A robot's depth camera looks out through a dark window in its face, which should hide the inside of the head from people in front. The window is a U, 160 mm wide at its straight top edge and 108.5 mm deep, in a round helmet of up to 117 mm radius; a border piece surrounds its sides and bottom, with a rear face 5.4 mm under the helmet's skin to which the pane is fixed. The camera's nearest corners lie 96 mm in front of the helmet's axis, 45 mm to each side and 40 mm below the top edge. Indoor use, 50 a year.

For the camera the pane has to be clear and even; for people it has to look black. Smoked resin does both, printed and then polished, since a raw printed surface would blur the picture.

The pane is a shell 2 mm thick throughout, parallel to the helmet's skin, from 5.5 to 7.5 mm beneath it. An even wall bends the view little, and no rib or step crosses it. About 3.5 mm remain to the camera's corners.

It reaches 4 mm behind the border along the sides and chin, which gives a strip to bond, with 0.1 mm for the adhesive. At the top, where there is no border, it runs 6 mm up behind the helmet's edge, so no slit shows from the front. With 50 a year, printing avoids a tool for a doubly curved pane.

CAD program (build123d, mm):

```python
"""Visor. Origin on the helmet's axis, at the floor under the standing robot: z is up, the face looks to -y, and the window's top edge is at z = 1509."""

import functools
from build123d import *

HEIGHT = 1600
HELMET = [(108, 1389), (113.5, 1422), (117, 1465), (115, 1495), (106, 1531), (91, 1558), (68, 1580), (36, 1595), (0, HEIGHT)]
BROW = 1509
VISOR = [(80, BROW), (80.5, 1485), (78, 1453), (71, 1429), (60, 1411), (44, 1403), (0, 1400.5)]  # the window's edge on the +x side, from the top down to the chin: x, z
CUT, KEEP = Mode.SUBTRACT, Mode.INTERSECT
FRONT = Plane((0, 0, 0), x_dir=(1, 0, 0), z_dir=(0, -1, 0))  # sketch in x, z


def along_y(sketch, a, b, mode=Mode.ADD):
    """Extrudes a sketch in x, z from y = a to b."""
    return extrude(FRONT.offset(-a) * sketch, b - a, dir=(0, 1, 0), mode=mode)


@functools.cache
def helmet_body(wall=0):
    outer = Spline(*HELMET, tangents=[(0.17, 1), (-1, 0)])
    points = [outer @ (k / 12) + (outer % (k / 12)).rotate(Axis.Z, 90) * wall for k in range(13)]
    with BuildPart() as body:
        with BuildSketch(FRONT):
            with BuildLine():
                Spline(*points[:-1], (0, HEIGHT - wall), tangents=[(0.17, 1), (-1, 0)])
                Polyline((0, HEIGHT - wall), (0, points[0].Y), points[0])
            make_face()
        revolve(axis=Axis.Z)
    return body.part.rotate(Axis.Z, 90)


def face_outline(half, grow=0, top=BROW):
    """The U of the face, open to the brow."""
    curve = Spline(*half, tangents=[(0.06, -1), (-1, 0)])
    right = [curve @ (k / 8) + (curve % (k / 8)).rotate(Axis.Z, 90) * grow for k in range(9)]
    right[0] = Vector(right[0].X, top)
    with BuildSketch() as sketch:
        with BuildLine():
            Spline(*right, *((-p.X, p.Y) for p in right[-2::-1]))
            Line(right[0], (-right[0].X, top))
        make_face()
    return sketch.sketch


VISOR_DEPTHS = (5.5, 7.5)
LAP = 4

with BuildPart() as visor:
    add(helmet_body(VISOR_DEPTHS[0]))
    add(helmet_body(VISOR_DEPTHS[1]), mode=CUT)
    along_y(face_outline(VISOR, LAP, BROW + LAP + 2), -150, 0, KEEP)

result = visor.part
```
